Each U-shaped heating element of a 1600 °C furnace hangs through an opening in the insulated roof, 50.4 x 22.4 mm with 8.2 mm corner radii and 85 mm deep, and needs a stopper that closes the opening and carries the element's weight. The element has two 12 mm shanks 30 mm apart, weighs 265 g and hangs from a ceramic clamp of 54 x 24 mm that sits on top of the stopper. Above the roof, neighbouring stoppers stand 70 mm apart in a slot 48 mm wide in the steel cover, which they must not touch, and element and stopper are lifted out together for replacement; at eight per furnace, 160 are needed a year.

The stopper's lower end faces the chamber at up to 1600 °C, so it is class 1800 alumina fibre board, which insulates as the roof around it does. It is milled from a block: stem, head and both bores from below, then the top is faced.

The stem is 50 x 22 mm with 8 mm corners and leaves 0.2 mm all round in its opening, enough to draw it out. At 85 mm long it ends flush with the chamber's ceiling and leaves no pocket there.

The head is 62 x 34 x 12 mm. It overhangs the stem by 6 mm on every side and so rests on the roof. At 70 mm pitch, heads stay 8 mm apart, and 7 mm from the slot's long edges. The clamp's 54 x 24 mm lies wholly on it, and the element adds only 0.265 x 9.81 = 2.6 N.

Two 12.5 mm bores, 30 mm apart, let the 12 mm shanks slide through and expand without splitting the fibre.

The model, in FreeCAD:

```python
"""Element plug. Its origin is level with the top of the roof, on which the head rests."""

import FreeCAD as App
import Part
from FreeCAD import Vector

HOT_T = 40
BACKING_T = 45
SHANKS = 30
COLD_D = 12
PLUG_L = 50
PLUG_W = 22
PLUG_HEAD = 12


def pad(width, height, z0, z1, radius):
    """Rectangle with round corners, from z0 to z1."""
    box = Part.makeBox(width, height, z1 - z0, Vector(-width / 2, -height / 2, z0))
    corners = [e for e in box.Edges if abs(e.tangentAt(e.FirstParameter).z) > 0.5]
    return box.makeFillet(radius, corners)


body = pad(PLUG_L, PLUG_W, -HOT_T - BACKING_T, 0, 8)
head = pad(PLUG_L + 12, PLUG_W + 12, 0, PLUG_HEAD, 4)
plug = body.fuse(head).removeSplitter()

holes = [
    Part.makeCylinder(
        (COLD_D + 0.5) / 2,
        HOT_T + BACKING_T + PLUG_HEAD,
        Vector(x, 0, -HOT_T - BACKING_T),
    )
    for x in (-SHANKS / 2, SHANKS / 2)
]

result = plug.cut(holes)
Part.show(result)
```
